- Carries the electronics of a cargo drone above its hold.
- It rests on two 20 mm square tubes that run fore and aft, with centres 470 mm apart. Its length must fit between two frames 696 mm apart.
- Datum: the front frame's rear face and the aircraft's centre line. Positions are to each unit's middle, aft and left.
- Distribution box, 3.2 kg: 300, 0; four M4 on 276 × 136 mm.
- Flight computer, converter and radio, together 2 kg: 100 aft, at 0, 150 and −150; each four M4 on 96 × 126 mm.
- Reserve battery, 0.45 kg: 500, −185; four M4 on 46 × 126 mm.
- Circuit board: 500, 0; four press-in standoffs in 4.2 mm holes on 188 × 78 mm.
- The units' M4 screws enter from below. The board is held by M3 threaded posts that enter its standoffs from above.
- 2 g, vibration, 40 a year. Keep it light.

About 5.7 kg of units at 2 g is only some 110 N, so stiffness and mass matter more than strength. A single 1.5 mm sheet of 5052 is enough, laser-cut with its screw holes. The four standoff holes are then drilled in a jig.

The sheet is 490 mm wide, to the outer faces of both tubes, and is bonded along their tops. Its front and rear edges would be free and would drum. They are folded down to 22 mm below the sheet, on tongues 430 mm wide that pass between the tubes.

The four larger units have stiff metal cases of their own. Under each the sheet is cut away to 23 mm inside the case's edge, which leaves a rim for the screws. The reserve battery and the board keep a full floor. The outermost screw lies 208 mm from the centre line, clear of the tubes, so a driver reaches it from below.

CAD program (FreeCAD, mm):

```python
"""Avionics deck. X runs left and Y aft. The origin is on the centre line, 740 mm aft of the front frame's rear face; Z = 0 is the sheet's underside, on the tubes' tops."""

import math
import FreeCAD as App
import Part
from FreeCAD import Vector

LONGERON = 20
LONGERON_X = 235
DECK_T = 1.5
DECK_Y = (-730, -130)
DECK_HALF = 245
# Units: size, at
POWER_BOX, CONVERTER, COMPUTER = ((300, 160, 130), (0, -440)), ((120, 150, 45), (150, -640)), ((120, 150, 55), (0, -640))
RADIO, RESERVE = ((120, 150, 35), (-150, -640)), ((70, 150, 28), (-185, -240))
BOARD_Y = -240
BOARD_HOLES = (188, 78)
CLEARANCE = {3: 3.4, 4: 4.5, 5: 5.5, 6: 6.6, 8: 8.4, 12: 12.2}


def grid(x, y):
    return [(a * x / 2, b * y / 2) for a in (-1, 1) for b in (-1, 1)]


def drill(x, y, d):
    """The cutter for a hole through the deck."""
    return Part.makeCylinder(d / 2, DECK_T, Vector(x, y, 0))


def window(at, width, depth, radius):
    """The cutter for a rounded opening in the deck, centred at at."""
    box = Part.makeBox(width, depth, DECK_T, Vector(at[0] - width / 2, at[1] - depth / 2, 0))
    corners = [e for e in box.Edges if e.BoundBox.ZLength > DECK_T / 2]
    return box.makeFillet(radius, corners)


def flange(half, radius, length):
    """The front tongue with its flange, bent down."""
    root, front = DECK_Y[0], DECK_Y[0] - 3
    outer = radius + DECK_T

    def at(y, z):
        return Vector(-half, y, z)

    def bend(r):
        middle = at(front - r * math.sin(math.pi / 4), -radius + r * math.cos(math.pi / 4))
        return Part.Arc(at(front, r - radius), middle, at(front - r, -radius)).toShape()

    section = Part.Wire([
        Part.makeLine(at(root, 0), at(front, 0)),
        bend(radius),
        Part.makeLine(at(front - radius, -radius), at(front - radius, -radius - length)),
        Part.makeLine(at(front - radius, -radius - length), at(front - outer, -radius - length)),
        Part.makeLine(at(front - outer, -radius - length), at(front - outer, -radius)),
        bend(outer),
        Part.makeLine(at(front, DECK_T), at(root, DECK_T)),
        Part.makeLine(at(root, DECK_T), at(root, 0)),
    ])
    return Part.Face(section).extrude(Vector(2 * half, 0, 0))


DECK_UNITS = {"Power distribution box": POWER_BOX, "Converter": CONVERTER, "Flight computer": COMPUTER, "Data link": RADIO, "Reserve battery": RESERVE}


def deck_sheet():
    sheet = Part.makeBox(2 * DECK_HALF, DECK_Y[1] - DECK_Y[0], DECK_T, Vector(-DECK_HALF, DECK_Y[0], 0))
    front = flange(LONGERON_X - LONGERON, 2, 20)
    back = front.mirror(Vector(0, sum(DECK_Y) / 2, 0), Vector(0, 1, 0))
    sheet = sheet.multiFuse([front, back]).removeSplitter()
    cutters = []
    for size, at in DECK_UNITS.values():
        for x, y in grid(size[0] - 24, size[1] - 24):
            cutters.append(drill(at[0] + x, at[1] + y, CLEARANCE[4]))
    for size, at in (CONVERTER, COMPUTER, RADIO, POWER_BOX):
        cutters.append(window(at, size[0] - 46, size[1] - 46, 20))
    return sheet.cut(cutters)


def deck_holes():
    return [drill(x, BOARD_Y + y, 4.2) for x, y in grid(*BOARD_HOLES)]


sheet = deck_sheet()
bores = deck_holes()

result = sheet.cut(bores)
Part.show(result)
```
